Needed: 1,000 gear wheels a year, each driving the hollow shaft that bends a robot's wrist. Positions are in millimetres from the rear face of that shaft's bearing, minus being behind it.

1. The pinion has module 2 and 20 teeth, 13 wide, from −17 to −4. The axes are 54 apart.
2. The shaft is 25 across, made to g6 under the wheel. Its key is 5 wide and 14 long, and stands 1.1 proud.
3. A nut of 38 outside presses on the wheel at −17. The wheel must pass this force to the bearing's inner ring at 0, and not touch the outer ring, which begins at a diameter of 33.7.
4. Round the bearing, another gear's end face lies at 0 and turns at a different speed.
5. 15 N·m at peak, both ways, at up to 2,450 rpm, in grease. The wheel comes off for service.

Centre distance and module give 2 × 54 / 2 − 20 = 34 teeth, with a 72 mm tip circle. The face is 13 mm wide, like the pinion's.

In front of the teeth a hub of 32 mm runs on for 4 mm. It does two jobs: it presses on the inner ring alone, with 0.85 mm to spare to the outer ring, and it holds the toothed disc 4 mm off the neighbouring gear's face.

The bore slides over the shaft, so the wheel comes off without a puller; key and nut hold it. At peak the key's side bears 15 / 0.0125 = 1,200 N on about 10 mm², or 120 MPa. A hardened keyway takes that, and so do hardened teeth under 450 N that reverse all day. Hence 16MnCr5, turned, hobbed and case-hardened, with the bore ground afterwards to remove distortion.

CAD program (build123d, mm):

```python
"""B gear wheel. z runs forward along the shaft, and the bearing's rear face, the brief's 0, lies at z = 122."""

import math
from typing import NamedTuple
from build123d import *

class Side(NamedTuple):
    """A side from which a link is seen. A level is a coordinate along its axis; u and v are the other two, in the order x, y, z."""
    index: int
    sign: int
    frame: Location = Location()

    def at(self, level, u=0, v=0):
        point = [u, v]
        point.insert(self.index, level)
        return (self.frame * Pos(*point)).position

    @property
    def way(self):
        return self.at(self.sign) - self.at(0)

    @property
    def back(self):
        return self._replace(sign=-self.sign)

    def axis(self, u=0, v=0):
        return Axis(self.at(0, u, v), self.way)

    def plane(self, level, u=0, v=0, spin=0):
        return Plane(self.at(level, u, v), self.at(0, *polar(1, spin)) - self.at(0), self.way)

    def place(self, level, u=0, v=0, spin=0):
        return self.plane(level, u, v, spin).location


class Round(NamedTuple):
    """A turned piece: corners (diameter, z) of its outside and of its bore, with z rising."""
    outside: list
    inside: list = ()


class Gear(NamedTuple):
    module: float
    teeth: int

    @property
    def r(self):
        return self.module * self.teeth / 2

    @property
    def tip(self):
        return self.module * (self.teeth + 2)


class Key(NamedTuple):
    """A parallel key to DIN 6885 on a shaft of diameter d, sunk into it by depth."""
    d: float
    width: float
    height: float
    depth: float
    length: float

    @property
    def top(self):
        return self.d / 2 - self.depth + self.height


class Spur(NamedTuple):
    """A spur gear: its blank, its teeth over a span of z, and the keyway in its bore over another."""
    blank: Round
    gear: Gear
    span: tuple
    key: Key = None
    keyway: tuple = ()


def polar(r, angle):
    return r * math.cos(math.radians(angle)), r * math.sin(math.radians(angle))


def oblong(u0, u1, v0, v1, r=0):
    return [(u0, v0, r), (u1, v0, r), (u1, v1, r), (u0, v1, r)]


def steps(start, *lands):
    """Corners of a stepped shaft or bore from z = start; each land is (diameter, z of its end)."""
    ends = [start] + [z for _, z in lands]
    return [corner for (d, z), before in zip(lands, ends) for corner in ((d, before), (d, z))]


FRONT = Side(0, 1)
TOP = Side(2, 1)
LEAD_IN = 0.5
KEY_ROOM = 0.2
BACKLASH = 0.025
TUBE_KEY = Key(25, 5, 3, 1.9, 14)
B_WHEEL_GEAR = Gear(2, 34)
B_WHEEL = Spur(Round(steps(105, (B_WHEEL_GEAR.tip, 118), (32, 122)), steps(105, (TUBE_KEY.d, 122))), B_WHEEL_GEAR, (105, 118), TUBE_KEY, (105, 122))


def rounded(corners):
    """A face through corners (point, radius)."""
    ends = []
    for (before, _), (point, r), (after, _) in zip(corners[-1:] + corners, corners, corners[1:] + corners):
        a, b = (before - point).normalized(), (after - point).normalized()
        half = math.radians(a.get_angle(b)) / 2
        ends.append((point + a * (r / math.tan(half)), point + (a + b).normalized() * (r / math.sin(half) - r), point + b * (r / math.tan(half))) if r else (point,))
    edges = []
    for here, following in zip(ends, ends[1:] + ends):
        edges += [Edge.make_three_point_arc(*here)] if len(here) == 3 else []
        edges += [Edge.make_line(here[-1], following[0])] if here[-1] != following[0] else []
    return Face(Wire(edges))


def outline(points, side=TOP, level=0):
    """A sketch through corners (u, v) or (u, v, radius), looking toward its side."""
    corners = [(side.at(level, *p[:2]), sum(p[2:])) for p in points]
    face = rounded(corners)
    return face if face.normal_at().dot(side.way) > 0 else rounded(corners[::-1])


def spin(profile, side=TOP, at=(0, 0), mode=Mode.ADD):
    """Revolves corners (r, level) or (r, level, radius) about a side's axis."""
    revolve(rounded([(side.at(p[1], at[0] - p[0], at[1]), sum(p[2:])) for p in profile]), side.axis(*at), mode=mode)


def prism(points, side, start, end, mode=Mode.ADD, taper=0):
    """Extrudes an outline from one level to another."""
    side = side if (end - start) * side.sign > 0 else side.back
    extrude(outline(points, side, start), abs(end - start), taper=taper, mode=mode)


def contour(corners, outward, stock=None):
    """Points (r, z) along a turned outside (outward = 1) or bore (-1), with its square edges and mouths chamfered. stock: what stays on each ground diameter."""
    points, ends = [], [(corners[0][0] - outward * 9, corners[0][1]), *corners, (corners[-1][0] - outward * 9, corners[-1][1])]
    for before, (d, z), after in zip(ends, ends[1:], ends[2:]):
        extra = (stock or {}).get(d, 0)
        r, edge = d / 2 + outward * extra, d / 2 - outward * LEAD_IN
        if outward < 0 and corners[0][1] < z < corners[-1][1]:
            points.append((r, z))
        elif before[1] == z and after[0] == d and outward * (d - before[0]) > 5 * LEAD_IN:
            points += [(edge, z), (r, z + LEAD_IN + extra)]
        elif after[1] == z and before[0] == d and outward * (d - after[0]) > 5 * LEAD_IN:
            points += [(r, z - LEAD_IN - extra), (edge, z)]
        else:
            points.append((r, z))
    return points


def turn(blank):
    outside = contour(blank.outside, 1)
    inside = contour(blank.inside, -1) if blank.inside else [(0, outside[0][1]), (0, outside[-1][1])]
    spin(outside + inside[::-1])


def half_tooth(module, teeth, r, backlash):
    """Half the angle of a 20 degree involute tooth at the radius r, in degrees."""
    pressure, pitch = math.radians(20), module * teeth / 2
    roll = math.acos(min(pitch * math.cos(pressure) / r, 1))
    return math.degrees((math.pi * module / 2 - backlash) / (2 * pitch) + math.tan(pressure) - pressure - math.tan(roll) + roll)


def flank(module, teeth, dedendum=1.25, backlash=BACKLASH):
    """Points (x, y) up one flank of a tooth gap that lies on +x, from the root to beyond the tip."""
    pitch = module * teeth / 2
    root, over = pitch - dedendum * module, pitch + 1.15 * module
    start = max(pitch * math.cos(math.radians(20)), root)
    radii = [root] * (start > root) + [start + (over - start) * (k / 5) ** 1.5 for k in range(6)]
    return [polar(r, 180 / teeth - half_tooth(module, teeth, r, backlash)) for r in radii]


def gap_sketch(left, right, beyond, root=None):
    edges = [Edge.make_line(right[0], left[0]) if root is None else Edge.make_three_point_arc(right[0], root, left[0]), Edge.make_line(left[-1], beyond), Edge.make_line(beyond, right[-1])]
    for points in (left, right):
        edges += [Edge.make_spline(points[-6:])] + [Edge.make_line(*points[:2])] * (len(points) > 6)
    return Face(Wire(edges))


def cut_teeth(gear, start, end):
    """Involute teeth, one of them on +x."""
    left, right = [[Vector(x, way * y, start) for x, y in flank(*gear)] for way in (1, -1)]
    gap = gap_sketch(left, right, Vector(gear.tip / 2 + gear.module, 0, start))
    extrude([gap.rotate(Axis.Z, (k + 0.5) * 360 / gear.teeth) for k in range(gear.teeth)], end - start, dir=(0, 0, 1), mode=Mode.SUBTRACT)


def cut_keyway(key, start, end):
    prism(oblong(0, key.top + KEY_ROOM, -key.width / 2, key.width / 2), TOP, start, end, Mode.SUBTRACT)


def key_sketch(key, z):
    with BuildSketch(FRONT.plane(key.d / 2 - key.depth, 0, z, 90), mode=Mode.PRIVATE) as sketch:
        SlotOverall(key.length, key.width)
    return sketch.sketch


def cut_keyseats(keys):
    for key, z in keys:
        extrude(key_sketch(key, z), key.height, mode=Mode.SUBTRACT)


spur = B_WHEEL
keys = ()

with BuildPart() as gear:
    turn(spur.blank)
    cut_teeth(spur.gear, *spur.span)
    if spur.key:
        cut_keyway(spur.key, *spur.keyway)
    cut_keyseats(keys)

result = gear.part
```
